Two mirrored covers enclose a wind turbine's head and meet on its vertical centre plane. Design the left one, as seen from the front; it lies at negative x. Datum: where the rotor's axis crosses the mast's; y aft, z up, in mm.

- Three 20 mm bosses with M6 threads, faces 110 from the centre plane, at (y, z) = (-250, 33), (110, 0) and (0, -240).
- A fixed 70 mm shaft leaves at the front, at z 54, rising 8° forward.
- A 127 mm tail boom leaves at the back, near y 415 and z 49, rising 15° aft.
- Below, the cover turns round a fixed flange, 232 across, between z -400 and -375. The flange stands on the mast's flat top, 273 across.
- The frame inside is 81 wide each side.
- The rotor sweeps ahead of y -400, of y -360 beyond 120 from the shaft, and of y -200 beyond 200 from it.

Rain must stay out at the top seam, where a 6 mm foam tape is squeezed to 4; below, the cover may drain. Gusts reach 60 m/s. 300 a year.

300 a year is too few for a steel injection tool, so the cover is cast in polyurethane in a closed mould that opens sideways. Nothing inside may undercut that pull, and nothing does. Run straight along it, the end walls, the rim's inner faces and the skirt's lower edge would bind in the mould, the end walls for some 80 mm, so they lean in from the seam by about 1°. The tape's rebate is only 1.25 mm deep and needs no draft.

The shell is 3 mm thick: a rounded pod, up to 302 mm across, running into a 250 mm neck, with a generous radius between them. Along the seam it thickens to a 9 mm rim for stiffness, and the two end walls are 9 mm thick throughout. A 6 mm wide rebate in the rim takes the tape.

The rim stops 0.75 mm short of the centre plane. The halves therefore seat on their bosses and never on each other, and casting tolerance can't hold them off their screws. Three conical dimples reach in to the bosses, with 6.6 mm holes.

The openings leave 4 mm round shaft and boom for foam. The skirt overlaps the fixed flange with 5 mm of room round it at its tightest, while rain runs off outside. A boss welded 1 mm low, 0.3 mm of play in the screw holes and 1 mm of error in the casting add up to 2.3 mm, so with only 2 mm below it the skirt could drag on the mast's top as the head turns. Its lower edge therefore ends at z -395 at the seam, and its 1° of draft rises from there, by 2.2 mm at the cover's side: that leaves at least 5 mm below it and still overlaps the flange by nearly 18.

CAD program (CadQuery, mm):

```python
"""Left nacelle cover."""

import functools
import math
import cadquery as cq

NECK_H = 400
NECK_D = 250
SHAFT_TILT = 8
COVER_WALL = 3
COVER_SEAM = 1.5
BOSS_X = 110
COVER_SCREWS = [(-250, 33), (110, 0), (0, -240)]  # y, z
POD = [(-388, 54, 66), (-372, 52, 95), (-338, 47, 117), (-260, 34, 137), (-130, 13, 150), (0, -1, 151), (130, -4, 143), (250, 10, 124), (350, 32, 100), (420, 51, 82)]  # y, z, radius
COVER_RIM = 9
COVER_SKIRT = 35
SKIRT_GAP = 5  # from the mast's top to the skirt's lower edge
COVER_DRAFT = 1  # degrees, along the mould's pull
SEAM_TAPE_ROOM = 4
SPINDLE_TAPE_W = 25
BOOM_TAPE_W = 50
PORT_PLAY = 4
TAIL_ROOT = (175, -15)
BOOM_RISE = 15
BOOM_D = 127
SPINDLE_D = 70
CLEAR = {5: 5.5, 6: 6.6, 8: 9, 10: 11, 12: 13.5, 16: 17.5, 20: 22, 24: 26, 30: 33}
AXLE = cq.Location((0, 0, 0), (1, 0, 0), 90 - SHAFT_TILT)  # z upwind along the rotor's axis
BOOM = cq.Location((0, *TAIL_ROOT), (1, 0, 0), BOOM_RISE - 90)  # z along the tail boom
SPINDLE_PORT = AXLE * cq.Location((0, 0, (-POD[0][0] - COVER_RIM / 2) / math.cos(math.radians(SHAFT_TILT))))
BOOM_PORT = BOOM * cq.Location((0, 0, (POD[-1][0] - COVER_RIM / 2 - TAIL_ROOT[0]) / math.cos(math.radians(BOOM_RISE))))


@functools.cache
def nacelle_body(wall):
    """The pod and its neck as one solid, less a wall all round."""
    sections = []
    for k, (y, z, r) in enumerate(POD):
        before, after = POD[max(k - 1, 0)], POD[min(k + 1, len(POD) - 1)]
        slope = (after[2] - before[2]) / (after[0] - before[0])
        plane = cq.Plane((0, y, z), (-1, 0, 0), (0, 1, 0))
        sections.append(cq.Workplane(plane).circle(r - wall * math.hypot(1, slope)).val())
    neck = (
        cq.Workplane(cq.Plane((0, 0, -NECK_H - wall), (-1, 0, 0), (0, 0, 1)))  # the room inside reaches lower: the skirt is open
        .circle(NECK_D / 2 - wall)
        .extrude(NECK_H + wall)
    )
    return (
        cq.Workplane(obj=cq.Solid.makeLoft(sections))
        .union(neck)
        .faces("%CYLINDER")
        .edges("%BSPLINE")
        .fillet(30 + wall)
    )


def pod_length(wall):
    """What lies between the pod's two end walls."""
    return cq.Workplane("XY", origin=(0, (POD[0][0] + POD[-1][0]) / 2, 0)).box(
        2 * NECK_D, POD[-1][0] - POD[0][0] - 2 * wall, 3 * NECK_H
    )


def right_half(body):
    """What lies to the right of the seam."""
    side = cq.Workplane("YZ", origin=(COVER_SEAM / 2, 0, 0)).rect(3 * NECK_H, 3 * NECK_H).extrude(NECK_D)
    return body.intersect(side)


def seam_face(wall, x=0):
    """The nacelle's section at its seam, less a wall all round, moved to x."""
    half = right_half(nacelle_body(wall).intersect(pod_length(wall)))
    return half.faces("<X").translate((x - COVER_SEAM / 2, 0, 0)).val()


def seam_prism(wall, depth):
    """The nacelle's section at its seam, less a wall all round, drawn out to the right."""
    return cq.Workplane(obj=cq.Solid.extrudeLinear(seam_face(wall), cq.Vector(depth, 0, 0)))


def mould_core():
    """The room inside the rim and the end walls; it narrows with the draft, away from the seam."""
    far_wall = COVER_RIM + NECK_D * math.tan(math.radians(COVER_DRAFT))
    sections = [seam_face(COVER_RIM).outerWire(), seam_face(far_wall, NECK_D).outerWire()]
    return cq.Workplane(obj=cq.Solid.makeLoft(sections, True))


def mould_cavity():
    """Bounds the end walls and the skirt's lower edge; it narrows with the draft, away from the seam."""
    length = POD[-1][0] - POD[0][0]
    return (
        cq.Workplane("YZ", origin=(0, POD[0][0] + length / 2, 0))
        .rect(length, 2 * (NECK_H - SKIRT_GAP))
        .extrude(NECK_D, taper=COVER_DRAFT)
    )


def nacelle_ports(play):
    """The room round the spindle and the boom where they leave the nacelle."""
    spindle = cq.Workplane(cq.Plane(SPINDLE_PORT)).cylinder(1.5 * SPINDLE_TAPE_W, SPINDLE_D / 2 + play)
    boom = cq.Workplane(cq.Plane(BOOM_PORT)).cylinder(1.5 * BOOM_TAPE_W, BOOM_D / 2 + play)
    return spindle.union(boom)


def screw_seats(x):
    """The places of the cover's screws, at x."""
    return cq.Workplane("YZ", origin=(x, 0, 0)).pushPoints(COVER_SCREWS)


def make_right_nacelle_cover():
    bosses = screw_seats(BOSS_X).eachpoint(lambda loc: cq.Solid.makeCone(13, 31, 50).moved(loc), True)
    room = (
        mould_core()  # the wall thickens to a rim along the seam
        .intersect(nacelle_body(COVER_WALL))
        .cut(bosses)
    )
    skirt = (
        cq.Workplane("XY", origin=(0, 0, -NECK_H))
        .circle(NECK_D / 2 - COVER_WALL - 1)
        .extrude(COVER_SKIRT)
        .faces(">Z")
        .edges()
        .chamfer(COVER_RIM - COVER_WALL)  # the rim's end over the skirt slopes, and so leaves the mould
    )
    seats = screw_seats(BOSS_X + COVER_WALL)
    dimples = seats.eachpoint(lambda loc: cq.Solid.makeCone(11, 29, 50).moved(loc), True)
    holes = seats.circle(CLEAR[6] / 2).extrude(-2 * COVER_WALL)
    return (
        right_half(nacelle_body(0))
        .intersect(mould_cavity())
        .cut(room)
        .cut(seam_prism(COVER_WALL, SEAM_TAPE_ROOM / 2))  # the rebate for the seam tape
        .cut(skirt)  # the skirt turns round the yaw flange
        .cut(nacelle_ports(PORT_PLAY))
        .cut(dimples)  # dimples for the screws
        .cut(holes)
    )


right = make_right_nacelle_cover()
result = right.mirror("YZ")
```
